A 750 W universal motor in a closed housing needs a fan on its rear shaft end, turning at 19,700 rpm, to pull air through the windings and throw it out sideways. Taking the shaft's end as datum, the shaft is 8 mm in diameter, with one flat 3 mm from its axis over the last 11 mm and an M4 thread 9 mm deep in the end. The air arrives through a collar with a 52 mm eye, whose lip is 11 mm from the datum towards the motor; screw heads at 33 mm radius reach to 11.4 mm. The room is 115 mm across, the air may be hot, and 30,000 are needed a year.

Air comes in along the axis and must leave sideways, so this is a radial fan: a 2 mm disc, 66 mm across, with nine straight vanes on the motor's side. The vanes run from 14.5 to 32.5 mm radius. They are 10 mm high, which leaves 1 mm to the collar's lip and clears the screw heads.

The rim moves at 68 m/s. For a plain rim in PA6-GF30 that means a hoop stress of about 1,360 × 68² = 6.3 MPa. The vanes add to it, so a spin test has to confirm the margin. Vanes and hub taper by about a degree, so it leaves a plain two-part mould.

A D-shaped bore takes the drive from the flat. The disc closes the bore except for a 4.3 mm hole, and an M4 screw clamps it against the shaft's end.

CAD program (FreeCAD, mm):

```python
"""Fan. A radial fan on the flat of the motor's shaft, whose end lies at z = 0."""

import math

import FreeCAD as App
import Part
from FreeCAD import Vector

MOTOR_SHAFT = 8
FAN_D = 66
FAN_H = 10
FAN_T = 2
FAN_VANES = 9

# Disc and hub
disc = Part.makeCylinder(FAN_D / 2, FAN_T, Vector(0, 0, -FAN_T))
hub = Part.makeCone((MOTOR_SHAFT + 5) / 2, (MOTOR_SHAFT + 4.6) / 2, FAN_H)

# Vanes, with a draft of 1 degree on all four sides
draft = FAN_H * math.tan(math.radians(1))
vane = Part.makeWedge(
    -9, 0, -0.8, -0.8 + draft, -9 + draft,
    9, FAN_H, 0.8, 0.8 - draft, 9 - draft,
)
vane = vane.rotated(Vector(0, 0, 0), Vector(1, 0, 0), 90)
vane = vane.translated(Vector(FAN_D / 2 - 9.5, 0, 0))
vanes = [
    vane.rotated(Vector(0, 0, 0), Vector(0, 0, 1), i * 360 / FAN_VANES)
    for i in range(FAN_VANES)
]

# D-shaped bore, widening by 0.6 degrees a side towards the top
r0 = MOTOR_SHAFT / 2 + 0.03
x0 = MOTOR_SHAFT / 2 - 0.97
widening = FAN_H * math.tan(math.radians(0.6))
r1 = r0 + widening
x1 = x0 + widening


def d_wire(r, x, z):
    y = math.sqrt(r**2 - x**2)
    start = Vector(x, y, z)
    end = Vector(x, -y, z)
    arc = Part.Arc(start, Vector(-r, 0, z), end)
    flat = Part.LineSegment(end, start)
    return Part.Wire([arc.toShape(), flat.toShape()])


bore = Part.makeLoft([d_wire(r0, x0, 0), d_wire(r1, x1, FAN_H)], True, True)

screw_hole = Part.makeCylinder(
    4.3 / 2, FAN_T + FAN_H + 2, Vector(0, 0, -FAN_T - 1)
)

result = disc.multiFuse([hub] + vanes).cut(bore).cut(screw_hole)
Part.show(result)
```
